Needed, 140,000 times a year: the enclosure that keeps hose water off a valve's 24 V coil, yoke (13.6 mm wide) and exhaust tube, and fixes the coil's core 10.7 mm behind its front face. That face meets the valve body, which has M2 threads at (−5.7, 5) and (5.7, −5) mm from the coil's axis, tightened to 0.08 N m; 10 mm above the axis it backs a 10.4 mm plug, and a 2.5 mm override pin with a 4.4 mm collar and a 4 mm spring runs back from there, its collar stopping at 11.5 mm and its tip at 26 mm. Air pushes the face off with 129 N in test, valves stand 16 mm apart, and 8.5 mm below the axis lies a block with an 8.2 × 10.8 mm gasket recess round a 5.5 × 8.1 mm slot, centred 20 mm back, into which two terminal pins reach 8.8 mm. There they enter the feeder, a 2.5 × 5.1 mm socket whose top stands 4.1 mm below the block's top.

PBT with 30% glass is injection moulded straight over the finished coil, so the winding has no lid or seam of its own. A mandrel in the mould holds the core at 10.7 mm from the front face, which makes the magnet's gap repeatable. The body is 15.7 mm wide to fit the 16 mm pitch, and leaves about 0.95 mm of resin beside the yoke.

Each M2 screw gives about 0.08 / (0.2 × 0.002) = 200 N, so two hold 400 N against 129 N of air. Most of that acts 10 mm above the screws' middle, so tilting is to be tested.

The override's spring sits in a 5 mm room, whose end stops the collar. At the back the pin stands in a well, 0.5 mm below the rim.

Underneath, a 7.6 × 10.2 mm pad presses the gasket. A shroud reaches 0.9 mm past the pins and guides them in. Slots 1.9 mm wide core the thick upper part into ribs.

The model, in CadQuery:

```python
"""Pilot housing. Encapsulates the coil and fixes the core's depth from the front face, which is screwed solid to the body and backs the bore plug.

The front face lies at x = 83.5, the back at x = 110, and the coil's axis at y = 0, z = 36.5.
x runs back, z up, and y to the right as seen from the back.
"""

import cadquery as cq
from math import hypot

LENGTH = 110
TOP = 53.5  # level with the valve body's top
DRAFT = 0.5
LEAD_IN = 0.25  # chamfer at the shroud's tip
STEP_Z = 28
FEED_X = 103.5
FEED_PAD = (7.6, 10.2)
SHROUD, SHROUD_BORE, SHROUD_Z = (5, 7.6), (3.1, 5.7), 18.3  # its tip is 5 below the block's top when the pins meet the feeder
SEAM_X = 83.5
BODY_W = 15.7
NECK_W = 12
LEG_Z = STEP_Z + 0.3
SHOULDER = 43.5
AXIS_Z = 46.5
PUSH_ROOM = 5
PUSH_STOP = 95
PUSH_HOLE = 2.7
COIL_Z = 36.5
POLE_T, POLE_D, POLE_GRIP = 3.5, 10.6, 0.04  # the yoke's legs are sprung onto it
CHEEK, CHEEK_D = 0.8, 11.4
COIL_D = 11.2
COIL_L = 14.7
COIL_X = SEAM_X + POLE_T + CHEEK
COIL_END = COIL_X + COIL_L
BOBBIN_END = COIL_END + CHEEK
LUG_W, LUG_Z, LEAD_SLOT = 5.4, (30.2, 32.7), (0.3, 0.8)  # the rear cheek carries the pins, and has a slot for the inner lead
PIN_TOP, LEAD_W, WRAP_D, WRAP_L = 32.2, 0.2, 1.3, 1
CORE_RIM = 6.6
CORE_LIP = 0.6
CORE_PIN_L = 0.9
CORE_END = BOBBIN_END + CORE_LIP + CORE_PIN_L
YOKE_T, YOKE_W, YOKE_H, YOKE_HOLE = 0.8, 13.6, 6, 3.2
YOKE_END = BOBBIN_END + CORE_LIP + YOKE_T
RETURN_Y, RETURN_RISE, RETURN_D, RETURN_GRIP = 5.4, 4.3, 1.5, 3
RETURN_R = hypot(RETURN_Y, RETURN_RISE) / 2
PILOT_SCREWS = [(-5.7, COIL_Z + 5), (5.7, COIL_Z - 5)]
SCREW_D = 2
HOOD_CORING, HOOD_CORING_L = (-6.2, -1.8, 30, 38.6), 3.6
RIB_X, RIB_PITCH, RIB_GAP, RIB_GAPS, RIB_WEB, RIB_BARREL = 92, 3, 1.9, 4, 2, 9
FEED_PITCH = 2.54
FEED_PIN = 0.64
FEED_PIN_L = 13


def level(z, x=0):
    return cq.Workplane("XY", origin=(x, 0, z))


def across(x, y=0, z=0):
    """Sketches in (y, z); extrudes toward +x."""
    return cq.Workplane("YZ", origin=(x, y, z))


def block(x0, x1, y0, y1, z0, z1):
    """A box given by its faces."""
    return cq.Workplane("XY", origin=(x0, y0, z0)).box(x1 - x0, y1 - y0, z1 - z0, centered=False)


def rod(d, start, end):
    """A cylinder on the coil's axis."""
    return across(start, z=COIL_Z).circle(d / 2).extrude(end - start)


def rounded(w, h, r):
    return cq.Sketch().rect(w, h).vertices().fillet(r)


def make_bobbin():
    lug = block(COIL_END, 2 * FEED_X - COIL_END, -LUG_W / 2, LUG_W / 2, *LUG_Z)
    slot = block(COIL_END - LEAD_SLOT[0], COIL_END + LEAD_SLOT[0], -LEAD_SLOT[1] / 2, LEAD_SLOT[1] / 2,
                 LUG_Z[0] - 1, LUG_Z[1] + 1)
    return (
        lug.cut(slot)
        .union(rod(CHEEK_D, COIL_END, BOBBIN_END))
        .union(rod(CHEEK_D, COIL_X - CHEEK, COIL_X))
    )


def make_winding():
    """The winder wraps its two ends round the pins below the lug, where they are dipped in solder."""
    winding = rod(COIL_D, COIL_X, COIL_END)
    low = LUG_Z[0]
    for x, y in FEED_PADS:  # the skeined leads are drawn square
        y0, y1 = y - LEAD_W / 2, y + LEAD_W / 2
        winding = (
            winding.union(block(COIL_END - LEAD_W, COIL_END, y0, y1, low - LEAD_W, COIL_Z))
            .union(block(COIL_END - LEAD_W, x, y0, y1, low - LEAD_W, low))
            .union(cq.Workplane("XY", origin=(x, y, low)).circle(WRAP_D / 2).extrude(-WRAP_L))
        )
    return winding


def coil_pins():
    return level(PIN_TOP).pushPoints(FEED_PADS).rect(FEED_PIN, FEED_PIN).extrude(-FEED_PIN_L)


def make_exhaust_tube():
    plane = cq.Plane(origin=(0, 0, COIL_Z), xDir=(1, 0, 0), normal=(0, -RETURN_RISE, RETURN_Y))
    path = (
        cq.Workplane(plane)
        .moveTo(CORE_END - RETURN_GRIP, 0)
        .lineTo(CORE_END, 0)
        .threePointArc((CORE_END + RETURN_R, RETURN_R), (CORE_END, 2 * RETURN_R))
        .lineTo(SEAM_X - RETURN_GRIP, 2 * RETURN_R)
    )
    return across(CORE_END - RETURN_GRIP, z=COIL_Z).circle(RETURN_D / 2).sweep(path)


def make_pole_plate():
    """Leads the flux from the yoke, whose legs lap its edges, into the plunger."""
    bar = across(SEAM_X, z=COIL_Z).rect(YOKE_W - 2 * (YOKE_T - POLE_GRIP), YOKE_H).extrude(POLE_T)
    return rod(POLE_D, SEAM_X, SEAM_X + POLE_T).union(bar).edges("|X").fillet(0.3)


YOKE_L = YOKE_END - SEAM_X - 0.8  # its legs end inside the housing


def make_yoke():
    return (
        across(YOKE_END - YOKE_L, z=COIL_Z)
        .rect(YOKE_W, YOKE_H)
        .extrude(YOKE_L)
        .edges("|Z and >X")
        .fillet(2 * YOKE_T)
    )


def coil_unit():
    """The room of all that the pilot housing is moulded over."""
    # the slits between coil, yoke and tube need no resin, and are drawn empty
    slit = (
        across(YOKE_END - YOKE_T, z=COIL_Z)
        .polyline([(0, 0), (RETURN_Y + 0.6, 0), (RETURN_Y + 0.6, RETURN_RISE), (RETURN_Y - 0.4, RETURN_RISE + 0.5)])
        .close()
        .extrude(YOKE_T - YOKE_L)
    )
    unit = rod(CORE_RIM, SEAM_X, BOBBIN_END + CORE_LIP).union(rod(YOKE_HOLE, SEAM_X, CORE_END))
    for part in (make_yoke(), slit, make_bobbin(), make_winding(), coil_pins(), make_pole_plate(), make_exhaust_tube()):
        unit = unit.union(part)
    return unit


def cone_x(d0, d1, x0, x1, y, z):
    """A cone along x, from diameter d0 at x0 to d1 at x1."""
    way = 1 if x1 > x0 else -1
    return cq.Workplane(obj=cq.Solid.makeCone(d0 / 2, d1 / 2, abs(x1 - x0), cq.Vector(x0, y, z), cq.Vector(way, 0, 0)))


def hood_pocket(y0, y1, z0, z1, depth):
    """A drafted pocket in the back, given by its edges."""
    return (
        across(LENGTH, (y0 + y1) / 2, (z0 + z1) / 2)
        .placeSketch(rounded(y1 - y0, z1 - z0, 1))
        .extrude(-depth, taper=DRAFT)
    )


def hood_holes(x):
    """One slide's half of each screw hole."""
    middle = (SEAM_X + LENGTH) / 2
    return [cone_x(SCREW_D + 0.4, SCREW_D + 0.16, x, middle, y, z) for y, z in PILOT_SCREWS]


def hood_front():
    """What opens into the pilot housing's front: screw holes, and the room of the override's spring."""
    return [*hood_holes(SEAM_X), cone_x(PUSH_ROOM, PUSH_ROOM - 0.22, SEAM_X, PUSH_STOP, 0, AXIS_Z)]


def hood_back():
    """What opens into its back: screw holes, the well that guards the override pin, and coring."""
    return [
        *hood_holes(LENGTH),
        cone_x(PUSH_HOLE + 0.48, PUSH_HOLE + 0.2, LENGTH, PUSH_STOP, 0, AXIS_Z),
        hood_pocket(1.5 - NECK_W / 2, NECK_W / 2 - 1.5, SHOULDER, TOP - 1.5,
                    LENGTH - (RIB_X + RIB_GAPS * RIB_PITCH + 0.3)),
        hood_pocket(*HOOD_CORING, HOOD_CORING_L),
    ]


FEED_PADS = [(FEED_X, -FEED_PITCH / 2), (FEED_X, FEED_PITCH / 2)]

half = BODY_W / 2
middle = (SEAM_X + LENGTH) / 2
hood = level(LEG_Z, middle).rect(LENGTH - SEAM_X + 2, BODY_W).extrude(SHOULDER - LEG_Z, taper=DRAFT)
hood = hood.union(level(SHOULDER, middle).rect(LENGTH - SEAM_X + 2, NECK_W).extrude(TOP - SHOULDER, taper=DRAFT))
gaps = (
    level(TOP, RIB_X + ((RIB_GAPS - 1) * RIB_PITCH + RIB_GAP) / 2)
    .rarray(RIB_PITCH, half + RIB_WEB / 2, RIB_GAPS, 2)
    .rect(RIB_GAP, half - RIB_WEB / 2)
    .extrude(SHOULDER - TOP, taper=DRAFT)
)
hood = hood.cut(gaps)

# the round core between the ribs
barrel_h = AXIS_Z + RIB_BARREL / 2 - SHOULDER
barrel = (
    cq.Sketch()
    .trapezoid(RIB_BARREL + 0.3, barrel_h, 90 - 2 * DRAFT)
    .vertices(">Y")
    .fillet(RIB_BARREL / 2)
)
hood = hood.union(across(RIB_X - 0.5, z=SHOULDER + barrel_h / 2).placeSketch(barrel).extrude(RIB_GAPS * RIB_PITCH))
hood = hood.intersect(block(SEAM_X, LENGTH, -BODY_W, BODY_W, 0, LENGTH))

# The pad that presses the feeder gasket, and the pins' shroud
hood = hood.union(level(STEP_Z, FEED_X).rect(*FEED_PAD).extrude(LEG_Z - STEP_Z))
hood = hood.union(level(STEP_Z, FEED_X).placeSketch(rounded(*SHROUD, 0.8)).extrude(SHROUD_Z - STEP_Z, taper=DRAFT))
hood = hood.cut(level(SHROUD_Z, FEED_X).rect(*SHROUD_BORE).extrude(STEP_Z - 1 - SHROUD_Z, taper=DRAFT))
hood = hood.faces("<Z").edges().chamfer(LEAD_IN)

for hollow in (*hood_front(), *hood_back(), coil_unit()):
    hood = hood.cut(hollow)

result = hood
```
